A touch screen stands on its own small stand beside an exhibition machine. One connecting piece a year ties the stand to the machine's base, so that visitors can't push it away or tip it.

- The gap between the base's side and the stand's post is 71.5 mm, at floor level.
- Both neighbours are slotted aluminium bars, 15 mm square, with their undersides 2 mm above the floor. A rubber pad of that thickness goes under the piece. A foot of the same bar runs forward from the post, at right angles to the piece.
- Corner brackets for M3 slot nuts are available, 20 mm a leg.
- A 20 N press, square to the screen, leaves at most 9 N sideways and 1 N m of twist on the piece.
- The stand must come off for transport, without drilling.

The forces are small and the gap is short, so the piece should simply continue the frame. I saw it from the same 15 mm slotted 6063 profile, 71.5 mm long, and do nothing else to it.

The slots make that possible. Corner brackets grip its two sides against the base, its top against the post and its front against the stand's foot, all with slot nuts. Brackets on two faces at each joint's corner resist twist better than one screw in the end would, and they come off with a hexagon key for transport.

A flat strip would resist the 9 N too, but it would twist easily and offer no slots for the brackets. The profile's height also puts its underside level with the neighbours, so the 2 mm pad fits under it. Only the two saw cuts matter. They must be square, so that the ends bear fully on the base and the post.

The part in CadQuery (millimetres):

```python
"""Stand link, drawn on end: z runs along the bar, which lies level in use, from the post (z = 0) to the base."""

import cadquery as cq

BAR, BAR_LIP, BAR_BORE = 15, 1.2, 2.5  # 1515 profile, for M3 slot nuts 5.5 wide
HALF = BAR / 2
BAR_SLOT = [(1.75, 0), (1.75, BAR_LIP), (3, BAR_LIP), (3, 3.2), (1.8, 4.6)]  # half width, depth
BASE_X = 335
STAND = (414, -470)

length = STAND[0] - HALF - BASE_X

groove = [(w, HALF - d) for w, d in BAR_SLOT] + [(-w, HALF - d) for w, d in reversed(BAR_SLOT)]
slot = cq.Workplane("XY").polyline(groove).close().extrude(length)

bar = (
    cq.Workplane("XY")
    .rect(BAR, BAR)
    .extrude(length)
    .edges("|Z")
    .fillet(0.6)
    .faces(">Z")
    .workplane(origin=(0, 0, length))
    .hole(BAR_BORE)
)
for turn in (0, 90, 180, 270):
    bar = bar.cut(slot.rotate((0, 0, 0), (0, 0, 1), turn))

result = bar
```
